This housing holds three spring jaws that plug onto live 480 V bars. Datum: middle jaw's centre, on the joint with the base behind; y points to the bars.

Jaws: 38 apart, 16 high, 21.6 wide at the root, tips at y 43.5. Near the root their arms stand 13 apart inside; the root's inner face is at y 2.4, with a rivet head on it, 5.25 across and 1.8 high, centred 2.5 above the jaw's middle. Each must float 2.5 up and 1 to each side, yet stay in. Bars: upright, 12.7 round, axes at y 34.

The base's ducts taper to 23.4 x 23.9 at y 0, centred on z 0.75. Two 4.2 mm thread-forming screws come from behind at x ±19, z 1, with tips at y -10. The housing passes a steel window, x ±55.5, z -22 to 26.

A stuck jaw pulls with 215 N. Keep 50 mm of surface between phases. Arcing is possible. 3,000 yearly.

Arcs and phase spacing call for a thermoset, so it is compression moulded in BMC, with all cores drawn along y.

Each jaw stands in its own tower, 49 mm long, which covers the 43.5 mm tips. The pocket is 23.6 x 18.7 mm: the jaw plus its float. Flared slots 15.7 mm wide let the bars in and end at y 25, about 2.6 mm clear of them.

A bridge 10 mm wide crosses each pocket between the jaw's arms, from y 2.7 to 8, and keeps the jaw in. A recess for the rivet head leaves 3.3 mm of it. With 215 N over an 18.7 mm span that is 215 x 18.7 / 8 / 18 = 28 MPa, which BMC bears.

Behind the 8 mm flange, sockets 20 mm deep slide over the ducts. The shortest surface between phases is then 20 + 13.8 + 20 = 53.8 mm, or some 50 where a screw's hole interrupts it. Bosses between the sockets give the screws 10 mm of thread.

The part in FreeCAD (millimetres):

```python
"""Stab cap. Each jaw floats up, down and sideways in a tower that shields it from its neighbours; a bridge between its arms keeps it in.
The towers' flared slots clear a bar that is further off than the jaw floats."""

import FreeCAD as App
import Part
from FreeCAD import Vector
from math import radians, sin, tan


def mirrored(*half):
    return *[(-p[0], *p[1:]) for p in half[::-1]], *half


SHEET = 2
CLIP_T = 0.8
DRAFT = 0.6
PAN_FRONT = 245
POLE = 38
POLES = (-POLE, 0, POLE)
STAB_FACE = 287
BUS, FLOAT, SIDE_FLOAT = 12.7, 2.5, 1                   # upright round bars, taken as 1/2 in; a jaw's play along its bar, and to each side
JAW_T = 1.6
JAW_HALF = 8
JAW_ROOT = 7.8
JAW_RIVET = (0, 2.5)
BACKUP_ROOT = 10.4
STAB_HALF, STAB_FLANGE, STAB_CAP = 54, (-15.5, 19.5), 8  # the cap's flange: half width, z from and to, thickness
POCKET_HALF = BACKUP_ROOT + CLIP_T / 2 + SIDE_FLOAT
POCKET = (-POCKET_HALF, POCKET_HALF, -JAW_HALF - 0.12, JAW_HALF + FLOAT + 0.12)  # x and z from and to
TOWER_LENGTH, TOWER_WALL, BUS_SLOT, TOWER_NOTCH = 49, 2.7, 25, (10, 12, 3.5)  # y of the slot's end; the notch's x from and to, and depth
SOCKET, SOCKET_DEPTH, SOCKET_WALL = (-POCKET_HALF - 0.3, POCKET_HALF + 0.3, -11.6, 13.1), 20, 2.4
STAB_FOOT = PAN_FRONT + SHEET - STAB_FACE
STAB_SCREWS, STAB_SCREW_LENGTH = [(-POLE / 2, 1), (POLE / 2, 1)], 32


def outline(*points):
    """A closed polygon through x, y, z points; a fourth number rounds that corner."""
    corners = [Vector(*p[:3]) for p in points]
    bends = []
    for i, corner in enumerate(corners):
        r = points[i][3] if len(points[i]) > 3 else 0
        if r:
            before = (corners[i - 1] - corner).normalize()
            after = (corners[(i + 1) % len(corners)] - corner).normalize()
            half = before.getAngle(after) / 2
            middle = corner + (before + after).normalize() * (r / sin(half) - r)
            bends.append((corner + before * (r / tan(half)), middle, corner + after * (r / tan(half))))
        else:
            bends.append((corner,))
    edges = []
    for bend, following in zip(bends, bends[1:] + bends[:1]):
        if len(bend) == 3:
            edges.append(Part.Arc(*bend).toShape())
        edges.append(Part.LineSegment(bend[-1], following[0]).toShape())
    return Part.Wire(edges)


def rect(y, u0, u1, v0, v1, r=0):
    """A rectangle across y, in x and z."""
    return outline(*[(u, y, v, r) for u, v in ((u0, v0), (u1, v0), (u1, v1), (u0, v1))])


def grown(box, by):
    u0, u1, v0, v1 = box
    return u0 - by, u1 + by, v0 - by, v1 + by


def slab(a, b, x, *points):
    """Extrudes an outline in x and y, moved by x, from a to b along z."""
    return Part.Face(outline(*[(x + p[0], p[1], a, *p[2:]) for p in points])).extrude(Vector(0, 0, b - a))


def drafted(a, b, u0, u1, v0, v1, draft=DRAFT, r=0):
    """A moulded block or pocket along y that has these sizes and corners of radius r at a, and narrows toward b."""
    inset = abs(b - a) * tan(radians(draft))
    foot = rect(a, u0, u1, v0, v1, r)
    end = rect(b, *grown((u0, u1, v0, v1), -inset), r - inset if r else 0)
    return Part.makeLoft([foot, end], True, True)


def cones(a, b, d, centres, draft=DRAFT):
    """Moulded bosses or cored holes along y, d across at a, that narrow toward b."""
    return [Part.makeCone(d / 2, d / 2 - abs(b - a) * tan(radians(draft)), abs(b - a), Vector(x, a, z), Vector(0, b - a, 0))
            for x, z in centres]


def row(shape, *xs):
    """A pattern of moulded features along x."""
    return [shape.translated(Vector(x, 0, 0)) for x in xs]


def stab_pockets():
    (*_, low, top), bridge, root = POCKET, JAW_ROOT - JAW_T - SIDE_FLOAT - 0.2, CLIP_T + JAW_T
    p = drafted(0, STAB_CAP, *POCKET)
    p = p.cut(drafted(STAB_CAP, root + 0.3, -bridge, bridge, low - 1, top + 1))
    p = p.fuse(drafted(0, root + 2.3, -3 - SIDE_FLOAT, 3 + SIDE_FLOAT, JAW_RIVET[1] - 3.2, JAW_RIVET[1] + FLOAT + 3.2, r=3))  # for the rivet's head
    return row(p.removeSplitter(), *POLES)


(left, right, low, top), tip, end = grown(POCKET, TOWER_WALL), TOWER_LENGTH, STAB_HALF - 0.3
slot_half, (inner, outer, deep) = BUS / 2 + SIDE_FLOAT + 0.5, TOWER_NOTCH

p = drafted(0, STAB_CAP, -STAB_HALF, STAB_HALF, *STAB_FLANGE, r=1)
for a, b in ((-end, right - POLE), (left, right), (left + POLE, end)):
    p = p.fuse(drafted(0, tip, a, b, low, top, r=1.2))
p = p.removeSplitter()

p = p.cut(row(drafted(tip, STAB_CAP, *grown(POCKET, 0.5)), *POLES))
p = p.multiFuse(row(drafted(0, -SOCKET_DEPTH, *grown(SOCKET, SOCKET_WALL), r=3), *POLES)).removeSplitter()
p = p.cut(row(drafted(-SOCKET_DEPTH, 0, *SOCKET, r=1.5), *POLES))

for x in POLES:
    p = p.cut(slab(low, top, x, *mirrored((slot_half, BUS_SLOT, 6), (slot_half + 0.25, tip - 3), (slot_half + 0.9, tip))))
    for s in (-1, 1):
        p = p.cut(slab(low, top, x, (s * inner, tip), (s * (inner + 0.2), tip - deep, 0.7), (s * (outer - 0.2), tip - deep, 0.7), (s * outer, tip)))

p = p.cut(stab_pockets())
for x, z in STAB_SCREWS:
    p = p.fuse(drafted(0, -SOCKET_DEPTH, x - 6, x + 6, z - 5, z + 5))
p = p.removeSplitter()
p = p.cut(cones(-SOCKET_DEPTH, STAB_FOOT + STAB_SCREW_LENGTH, 3.6, STAB_SCREWS))

result = p.removeSplitter()
Part.show(result)
```
